This is the turning tube of a robot's forearm, 1,500 a year. Positions run back from the wrist joint face, in mm; left and right are as seen from the wrist.

- 0: wrist, 226 across, with a flat 108 off axis on the right; bore 172, 8 deep; 198 circle: M12 at ±11°, ±33°, ±55° about top and bottom, 8 mm dowel left.
- 0 to 174, inside: a motor, 130 across flats and 141 across corners, with a 12 mm loom on the right. Cables go on to the rear.
- 388.5: centre of a 40 mm square gauge block on top, seat 103 off axis.
- 418.5: 200 shaft seal.
- 435.5: taper roller bearing, bore 170, 38 wide.
- 793: preload ring, 3.6 thick, then a bearing, bore 130, 32 wide.
- 828.5 to 868.5: gear wheel, bore 125, key 32 wide.
- 868.5: tab washer, 2 thick, its inner tab in a slot.
- 870.5: locknut M120 × 2.
- 929.5: 100 shaft seal.
- 949.5: rear end, with an edge grommet in the 82 bore for the cables.

The payload is 180 kg, 990 in front of the joint. The wrist and hand weigh about 140 kg, centred about 320 in front of it. Peak torque is 2,000 N m. Outside is dusty; the gears run in oil.

The load bends the tube most at the front bearing: 1,766 N × 1.445 m = 2,550 N m, and the wrist and hand add 1,373 N × 0.775 m = 1,060 N m. Even taken whole by the slimmer section behind it, 142 outside and 118 inside, these 3,610 N m make 25 MPa. The motor sets the size, not strength.

I cast it in ductile iron, so that flange, flare and pads come in one piece, and machine only what mates. A 156 bore clears the motor's corners by about 8 mm. The outside is 174, which leaves a 9 mm wall. A cored groove, 215 long, lets the loom past the motor under a raised pad, so the wall stays 9 there too, but for 7 where the flange's back is faced and 4 in the spigot.

Toward the rear the bore narrows to 118 and then to 82, as the seats step down from 200 to 100 so that bearings, wheel and nut slide on from there. The bearing, wheel and seal seats are ground. The flange is 30 thick, and its back is faced down to 178 across so that the screw heads sit flat. Two long pads carry spare M6 holes.

CAD program (build123d, mm):

```python
"""Forearm tube. z runs to the rear, and z = 0 lies 844.5 behind the wrist joint face.
The top is +y (FAR), and +x (BACK) is the left as seen from the wrist; UP is toward the rear."""

from math import asin, atan2, cos, degrees, dist, radians, sin, tan
from typing import NamedTuple
from build123d import *

UP = (0, 0, 1)
DOWN = (0, 0, -1)
FAR = (0, 1, 0)
BACK = (1, 0, 0)
FRONT = (-1, 0, 0)
PITCH = {3: 0.5, 4: 0.7, 5: 0.8, 6: 1, 8: 1.25, 10: 1.5, 12: 1.75, 16: 2, 20: 2.5, 24: 3}
CLEARANCE = {3: 3.4, 4: 4.5, 5: 5.5, 6: 6.6, 8: 9, 10: 11, 12: 13.5, 16: 17.5}
COUNTERBORE = {5: 10, 6: 11, 8: 15, 10: 18}
STOCK = 3  # on the machined faces of castings
DRAFT = 1.5
PRESS = 0.04  # interference of a press fit
K5 = 0.015  # goes on a shaft under a bearing
PLAY = 0.06  # comes off a spigot or a running pin
SEAL_LEAD = (3.5, 6.1)
DRILL_POINT = 118


def facing(at, way, x=None):
    """The plane through a point that looks along way."""
    return Plane(origin=at, z_dir=way, x_dir=x or (FAR if abs(way[0]) > 0.99 else BACK))


def level(z):
    return facing((0, 0, z), UP)


def shifted(plane, u, v, w=0, turn=0):
    return Plane(plane.location * Location((u, v, w), turn))


def polar(r, angle, about=(0, 0)):
    return about[0] + r * cos(radians(angle)), about[1] + r * sin(radians(angle))


def heading(a, b):
    return degrees(atan2(b[1] - a[1], b[0] - a[0]))


def rounded(corners, inset=0):
    """An outline is a list of circles (u, v, r) that a belt runs round anticlockwise; r < 0 is a hollow.
    This gives the outline of a polygon with corners (u, v) or (u, v, radius)."""
    corners = [(*c, 0)[:3] for c in corners]
    if sum(a[0] * b[1] - a[1] * b[0] for a, b in zip(corners, corners[1:] + corners[:1])) < 0:
        corners.reverse()
    circles = []
    for k, (u, v, r) in enumerate(corners):
        come = heading(corners[k - 1], (u, v))
        turn = (heading((u, v), corners[(k + 1) % len(corners)]) - come + 180) % 360 - 180
        r = r and (max(r - inset, min(r, 3)) if turn > 0 else -max(r + inset, min(r, 3)))
        circles.append((*polar((r + inset) / cos(radians(turn / 2)), come + turn / 2 + 90, (u, v)), r))
    return circles


def oblong(u0, u1, v0, v1, r=0):
    return rounded([(u0, v0, r), (u1, v0, r), (u1, v1, r), (u0, v1, r)])


def square(width, r=0):
    return oblong(-width / 2, width / 2, -width / 2, width / 2, r)


def belt(outline):
    """For each circle of an outline: where the belt meets it, the middle of its arc, where it leaves, and r."""
    ways = [heading(a, b) - degrees(asin((b[2] - a[2]) / dist(a[:2], b[:2]))) for a, b in zip(outline, [*outline[1:], outline[0]])]
    arcs = []
    for k, (u, v, r) in enumerate(outline):
        wrap = (ways[k] - ways[k - 1]) % 360 - (360 if r < 0 else 0)
        arcs.append((*(polar(r, ways[k - 1] + wrap * f - 90, (u, v)) for f in (0, 0.5, 1)), r))
    return arcs


class Bolting(NamedTuple):
    """A set of cap screws; grip is the height of their heads over the joint face."""
    spots: tuple
    size: int
    length: float
    grip: float


class Seat(NamedTuple):
    """A milled round from above the plane to depth under it, round a cored hole, with a lead-in chamfer;
    far_lead is a lead-in of 30 degrees at its other end."""
    plane: Plane
    d: float
    depth: float = 0
    cored: float = 0
    above: float = 0
    lead: float = 0
    far_lead: float = 0


class Flat(NamedTuple):
    """A milled face: all within the outline is cleared from above the plane down to it."""
    plane: Plane
    outline: list
    above: float = STOCK


class Holes(NamedTuple):
    """Drilled holes; thread is the tapped depth, and sunk a counterbore (diameter, height over the plane)."""
    plane: Plane
    spots: tuple
    d: float
    depth: float
    thread: float = 0
    pitch: float = 0
    sunk: tuple = ()
    reamed: bool = False

    @property
    def drill(self):
        return round(self.d - self.pitch, 1)


class Round(NamedTuple):
    """A turned shape: steps (diameter, z at the step's end) from start upward, outside and inside; grooves: the outside steps that a blade cuts;
    leads: the z of the edges that a seal's lip slides over."""
    start: float
    outside: tuple
    inside: tuple = ()
    edge: float = 0.5
    grooves: tuple = ()
    leads: tuple = ()


class Key(NamedTuple):
    """A DIN 6885 key on +x of a shaft, with its middle at z."""
    shaft: float
    z: float
    length: float
    width: float = 8
    height: float = 7
    sunk: float = 4

    @property
    def floor(self):
        return facing((self.shaft / 2 - self.sunk, 0, self.z), BACK, UP)

    @property
    def roof(self):
        return self.shaft / 2 - self.sunk + self.height + 0.3


MIDDLE = ((0, 0),)


def threaded(plane, spots, size, thread, pitch=0):
    pitch = pitch or PITCH[size]
    return Holes(plane, spots, size, thread + 3 * pitch, thread, pitch)


def tapped(plane, bolts):
    return threaded(plane, bolts.spots, bolts.size, round(bolts.length - bolts.grip + 2 * PITCH[bolts.size] + 0.4))


def cleared(plane, bolts, sunk=0):
    return Holes(plane.offset(bolts.grip), bolts.spots, CLEARANCE[bolts.size], bolts.grip + 1, sunk=(COUNTERBORE[bolts.size], sunk) if sunk else ())


FOREARM = 1142.5
DOWEL_D = 8
DOWEL_LENGTH = 20
BEARING_32926, BEARING_32934 = (130, 180, 32), (170, 230, 38)
SEAL_100 = (100, 120, 12)
SEAL_200 = (200, 230, 15)


def dowelled(plane, spots, d=DOWEL_D, length=DOWEL_LENGTH):
    return Holes(plane, spots, d, length / 2 + 2, reamed=True)


NOSE_X, SEAM_X, CASE_DEPTH = -235, 192, 105
TUBE_HUB = -16
TUBE_KEY = Key(125, 4, 32, 32, 18, 11)
TUBE_THREAD = (120, 2)
TUBE_KEYSEAT = Flat(TUBE_KEY.floor, oblong(*(way * half for half in (TUBE_KEY.length / 2 + 3.5, (TUBE_KEY.width - PRESS / 2) / 2) for way in (-1, 1)), 3.5), TUBE_KEY.sunk + 3)
TAB_SLOT = Flat(facing((54.8, 0, 0), BACK, UP), [(16, 0, 7), (49, 0, 7)], 9)
WRIST_JOINT = 490  # from the axis on which the hand tilts
TUBE_FACE = WRIST_JOINT - FOREARM - SEAM_X
TUBE_NOSE = NOSE_X - SEAM_X
TUBE_D, WRIST_D, WRIST_SPIGOT = 174, 226, 172
WRIST_BOLTS = Bolting(tuple(polar(99, a + b) for a in (90, 270) for b in (-55, -33, -11, 11, 33, 55)), 12, 50, 30)
TUBE_COLLAR = TUBE_NOSE - 5
PRELOAD_RING = (BEARING_32926[0] + 0.4, 142, 3.6)
TUBE_SHOULDER = TUBE_HUB - BEARING_32926[2] - PRELOAD_RING[2]
TUBE_SEATS = Round(TUBE_COLLAR - 2, ((SEAL_200[0], TUBE_NOSE + 18), (BEARING_32934[0] + K5, TUBE_NOSE + 58), (156, TUBE_NOSE + 100), (PRELOAD_RING[1], TUBE_SHOULDER), (BEARING_32926[0] + K5, TUBE_HUB - 1),
                                   (TUBE_KEY.shaft + 2 * PRESS, 23), (TUBE_THREAD[0], 26), (117, 30), (TUBE_THREAD[0], 47), (SEAL_100[0], CASE_DEPTH)), edge=1.5, leads=(CASE_DEPTH,))
TUBE_FLANGE = Round(TUBE_FACE - 6, ((WRIST_SPIGOT - 4 * PLAY, TUBE_FACE), (WRIST_D, TUBE_FACE + WRIST_BOLTS.grip)), edge=1)
SCREW_FACE = (178, 5)  # the flange's back is faced down to this diameter with a blade so wide
TUBE_ROOM = [(0, TUBE_FACE - 74), (78, TUBE_FACE - 70), (78, TUBE_NOSE - 60), (59, TUBE_NOSE + 90), (59, TUBE_HUB - 80), (41, TUBE_HUB), (41, 170), (0, 172)]
TUBE_GROOVE = ((-70, 0, 12), 215)  # the core's rib under the right pad, and its length: the way of the loom past the motor
TUBE_PAD, TUBE_PAD_WIDTH = 91, 56
TUBE_PAD_HOLES = ((72, -18), (72, 18), (172, -18), (172, 18), (352, 0))  # from the wrist joint
ON_MARK = facing((0, 103, TUBE_NOSE - 29), FAR, UP)
MARK, MARK_BOLTS, MARK_DOWELS = (40, 40, 35), Bolting(((0, -12), (0, 12)), 6, 40, 29), ((-12, 0), (12, 0))
MARK_SEAT = Flat(ON_MARK, square(MARK[0] + 12, 11))
COLLAR_FLAT = Flat(facing((-108, 0, TUBE_FACE), FRONT, UP), oblong(-12, WRIST_BOLTS.grip + 12, -46, 46, 11), 6)
ON_COLLAR = [facing((*polar(WRIST_D / 2, a), TUBE_FACE + WRIST_BOLTS.grip / 2), (*polar(1, a), 0), UP) for a in (134, 226)]  # for a cable guard
TUBE_CUTS = [
    cleared(level(TUBE_FACE), WRIST_BOLTS),
    dowelled(facing((0, 0, TUBE_FACE), DOWN), ((99, 0),)),
    *(threaded(facing((way[0] * TUBE_PAD, 0, TUBE_FACE), way, UP), TUBE_PAD_HOLES, 6, 6) for way in (BACK, FRONT)),
    *(threaded(plane, MIDDLE, 6, 6)._replace(depth=8) for plane in ON_COLLAR),
    tapped(ON_MARK, MARK_BOLTS),
    dowelled(ON_MARK, MARK_DOWELS),
]


def sketch(outline, plane=Plane.XY):
    """The face inside an outline."""
    with BuildSketch() as drawn:
        if len(outline) == 1:
            with Locations(outline[0][:2]):
                Circle(outline[0][2])
        else:
            arcs = belt(outline)
            with BuildLine():
                for (meets, middle, leaves, r), following in zip(arcs, arcs[1:] + arcs[:1]):
                    if r:
                        ThreePointArc(meets, middle, leaves)
                    if dist(leaves, following[0]) > 1e-6:
                        Line(leaves, following[0])
            make_face()
    face = drawn.sketch.face()
    return plane * (face if face.normal_at().Z > 0 else -face)


def pad(plane, outline, height, edge=0, draft=DRAFT):
    """An outline raised from a plane (sunk, if height is negative), with draft and a rounded far edge."""
    with BuildPart() as raised:
        extrude(sketch(outline), abs(height), taper=draft)
        if edge:
            fillet(raised.faces().sort_by(Axis.Z)[-1].edges(), edge)
    return plane * (raised.part if height > 0 else raised.part.mirror(Plane.XY))


def prism(plane, outline, height, edge=0):
    return pad(plane, outline, height, edge, 0)


def turned(profile, plane=Plane.XY):
    """Corners (r, z) or (r, z, radius) revolved about the plane's normal."""
    with BuildPart() as body:
        revolve(sketch(rounded(profile), Plane.XZ), Axis.Z)
    return plane * body.part


def tube(bore, d, z0, z1):
    return turned([(bore / 2, z0), (d / 2, z0), (d / 2, z1), (bore / 2, z1)])


def contour(shape, inside=False):
    """The points (r, z) of a turned shape's outside or inside, with its standing edges chamfered."""
    steps, sign = (shape.inside or ((0, shape.outside[-1][1]),), -1) if inside else (shape.outside, 1)
    points, z0 = [], shape.start
    for k, (d, z1) in enumerate(steps):
        for z, other, way in ((z0, k - 1, 1), (z1, k + 1, -1)):
            rise = sign * (d - steps[other][0]) / 2 if 0 <= other < len(steps) else 9
            c = min(shape.edge, rise) if d and rise > 0 and (inside or other not in shape.grooves) else 0
            wide, long = SEAL_LEAD if c and z in shape.leads and not inside else (c, c)
            points += [(d / 2 - sign * wide, z), (d / 2, z + way * long)][::way]
        z0 = z1
    return [p for p, q in zip(points, [(-1, 0), *points]) if dist(p, q) > 1e-6]


def stepped(shape):
    return turned(contour(shape) + contour(shape, True)[::-1])


def cutters(cut):
    """What a Seat, Flat or Holes takes away."""
    if isinstance(cut, Flat):
        return [prism(cut.plane, cut.outline, cut.above + 0.5)]
    r = cut.d / 2
    if isinstance(cut, Seat):
        mouth = [(r, -cut.lead), (r + cut.lead + 0.2, 0.2), (0, 0.2)] if cut.lead else [(r, cut.above + 0.5), (0, cut.above + 0.5)]
        slope = tan(radians(30))
        cone = [(0, -cut.depth - 0.2), (r + cut.far_lead + 0.2 * slope, -cut.depth - 0.2), (r, cut.far_lead / slope - cut.depth)]
        return [turned([*(cone if cut.far_lead else [(0, -cut.depth), (r, -cut.depth)]), *mouth], cut.plane)]
    core = cut.drill / 2
    profile = [(0, -cut.depth - core / tan(radians(DRILL_POINT / 2))), (core, -cut.depth)]
    profile += [(core, -cut.thread), (r, -cut.thread)] if cut.thread else []
    profile += [(r, 0), (cut.sunk[0] / 2, 0), (cut.sunk[0] / 2, cut.sunk[1] + 1), (0, cut.sunk[1] + 1)] if cut.sunk else [(r, 2), (0, 2)]
    hole = turned(profile)
    return [cut.plane.location * Pos(*spot) * hole for spot in cut.spots]


def machine(cuts):
    """Takes the machined features out of the part that is being built."""
    for kinds in ((Flat, Seat), Holes):
        if tools := [tool for cut in cuts if isinstance(cut, kinds) for tool in cutters(cut)]:
            add(tools, mode=Mode.SUBTRACT)


def forearm_skin():
    """The part of the tube that shows and stays as cast."""
    r, start = TUBE_D / 2, TUBE_FACE + WRIST_BOLTS.grip
    with BuildPart() as skin:
        add(turned([(0, start - 2), (WRIST_D / 2, start - 2), (WRIST_D / 2, start + STOCK), (r, start + STOCK), (r, TUBE_NOSE - 45, 70), (102, TUBE_COLLAR - 4), (102, TUBE_COLLAR), (0, TUBE_COLLAR)], shifted(Plane.XY, 0, 0, turn=-90)))
        for way in (BACK, FRONT):
            rib = rounded([(70, -TUBE_PAD_WIDTH / 2 - 8), (TUBE_PAD, -TUBE_PAD_WIDTH / 2, 4), (TUBE_PAD, TUBE_PAD_WIDTH / 2, 4), (70, TUBE_PAD_WIDTH / 2 + 8)])
            add(prism(facing((0, 0, start), UP, way), rib, TUBE_SEATS.start - start))
        add(pad(ON_MARK.offset(-22), square(MARK[0] + 3, 4), 22 + STOCK))
    return skin.part


def forearm_room():
    with BuildPart() as room:
        add(turned(TUBE_ROOM))
        add(prism(level(TUBE_FACE - 20), TUBE_GROOVE[:1], TUBE_GROOVE[1] + 20, 8))
    return room.part


with BuildPart() as forearm:
    add([forearm_skin(), stepped(TUBE_FLANGE), stepped(TUBE_SEATS)])
    back = TUBE_FLANGE.outside[-1][1]
    add([forearm_room(), tube(SCREW_FACE[0], WRIST_D + 10, back, back + SCREW_FACE[1])], mode=Mode.SUBTRACT)
    machine([*TUBE_CUTS, TUBE_KEYSEAT, TAB_SLOT, MARK_SEAT, COLLAR_FLAT])

result = forearm.part
```
